A moulded potentiometer base stands on the earthed metal floor of a 64 mm round cup. Nuts and screw ends at 28 V lie in open pockets under the base, and the nearest live screw end stops only 0.3 mm above its underside. Something must separate them from the floor. Datum: the cup's centre.
- Base: 63.5 mm in diameter; spacers leave 0.5 mm between it and the floor.
- Spacers: 6 mm in diameter, at 27 mm either side of the centre on y. They must touch the floor.
- Rivets: two heads, already set, stand 1.3 mm out from the cup's wall, 47° apart and centred 12.5 mm above the floor.
- A lever comes up through the floor at (-8, 10). Here it is 4.4 mm thick and swings up to 1.8 mm each way along x.
- Dry space, in an aircraft.
- Quantity: 1,000 a year.

Without a barrier, the nearest live screw end would stand 0.8 mm from the floor, a gap that a loose metal chip could bridge, so a solid film goes between. PET sheet, 0.5 mm thick, fills the space that the spacers leave. It insulates 28 V easily and doesn't creep much under the base's light load. A steel-rule die cuts it in one stroke.

The disc is 63.5 mm across, like the base, and so covers every pocket. It lies in the cup with 0.25 mm all round. The rivet heads reach 1.05 mm over its edge, so it can't drop straight in: it goes in tilted, with that edge first.

The spacers pass through slots 7 mm wide that are open to the edge. Closed holes would leave webs of only 1.25 mm there, which tear when cut and handled. Slots of 6.1 mm would give the spacers only 0.1 mm of play, but a steel-rule die holds about ±0.25 mm, so a slot could come out too narrow and keep its spacer off the floor. At 7 mm, even the narrowest slot leaves 0.75 mm of play.

A 14 mm hole at (-8, 10) clears the lever by 3 mm at the end of its swing.

CAD program (OpenSCAD, mm):

```openscad
// Insulating pad.

$fn = 96;

WELL_X = -8;
WELL_Y = 10;
STUD_Y = 27;
SLEEVE_D = 6;
PAD_T = 0.5;
BASE_D = 63.5;
SLOT_W = SLEEVE_D + 1;  // a steel-rule die holds about ±0.25
WINDOW_L = 12;

// Slot from the stud out through the rim
module stud_slot() {
    hull()
        for (y = [STUD_Y, BASE_D - STUD_Y])
            translate([0, y])
                circle(d = SLOT_W);
}

linear_extrude(PAD_T)
    difference() {
        circle(d = BASE_D, $fn = 192);
        translate([WELL_X, WELL_Y])
            circle(r = WINDOW_L / 2 + 1);
        stud_slot();
        mirror([0, 1])
            stud_slot();
    }
```
